A lifting tower rises through an opening in our dispenser's deck, and a piece on its front must stop it at the top, against a lead screw that can push with 45 N; we make 300 machines a year. Taking the tower's front face, its middle and, with the tower raised, the deck's underside as datum, the face has a groove 12 mm wide and 1 deep with M3 threads 30.5 and 50 mm up, the opening's edge lies 4.5 mm in front, and beyond it the deck's underside is recessed to 7 mm up. Two 3 mm hoses hang in that recess, 8.3 mm to either side and 9.3 mm in front, the tower sinks by 58 mm, the deck is lowered over the finished tower at assembly, and the piece is in view and wiped with ethanol.

The stop has to pass the opening on its way down and still catch the deck on its way up. So it is a slim strip with a toe at its foot. The strip is 4.5 mm thick and lies in the groove, which leaves 1 mm to the opening's edge. The toe reaches 4.5 mm under the deck and its top meets the recess at 7 mm. As it sits below the deck, the deck can still be lowered over the tower.

At 9.5 mm wide the toe passes between the hoses with 2 mm on each side. The screws' button heads are sunk 1.8 mm deep, or they would catch the opening's edge.

The 45 N act 5.5 mm in front of the strip's middle. Counting only the 3.3 mm of width beside a counterbore, that is 45 × 5.5 / (3.3 × 4.5² / 6) = 22 MPa.

Strip and toe are milled from one piece of 6061, so no joint between them carries the blow. Black powder coating covers it for view and wiping.

The part in FreeCAD (millimetres):

```python
"""Stop strip.

y = 0 is the strip's back on the groove's floor, 1 mm behind the tower's front face, and -y points to the front; x = 0 is the face's middle and z = 0 the deck's underside with the tower raised.
"""

import FreeCAD as App
import Part
from FreeCAD import Vector

PLATE_T = 9
BASE_Z, POST_H = 3, 112
FLOOR_Z = BASE_Z + PLATE_T
DECK_Z = FLOOR_Z + POST_H
ALCOVE_H = 7
STRIP_W = 9.5
STRIP_T = 4.5
STRIP_Z = (126, 184)
STRIP_SCREW_Z = (154.5, 174)
CLEAR = {2: 2.4, 2.5: 2.9, 3: 3.4, 4: 4.5}

bottom = STRIP_Z[0] - DECK_Z
strip = Part.makeBox(STRIP_W, STRIP_T, STRIP_Z[1] - STRIP_Z[0], Vector(-STRIP_W / 2, -STRIP_T, bottom))
toe = Part.makeBox(STRIP_W, 10, ALCOVE_H - bottom, Vector(-STRIP_W / 2, -10, bottom))  # this toe meets the deck at the top of the stroke
strip = strip.fuse(toe).removeSplitter()

for z in STRIP_SCREW_Z:
    face = Vector(0, -STRIP_T, z - DECK_Z)
    strip = strip.cut(Part.makeCylinder(CLEAR[3] / 2, STRIP_T + 1, face, Vector(0, 1, 0)))
    strip = strip.cut(Part.makeCylinder(3.1, 1.8, face, Vector(0, 1, 0)))

result = strip
Part.show(result)
```
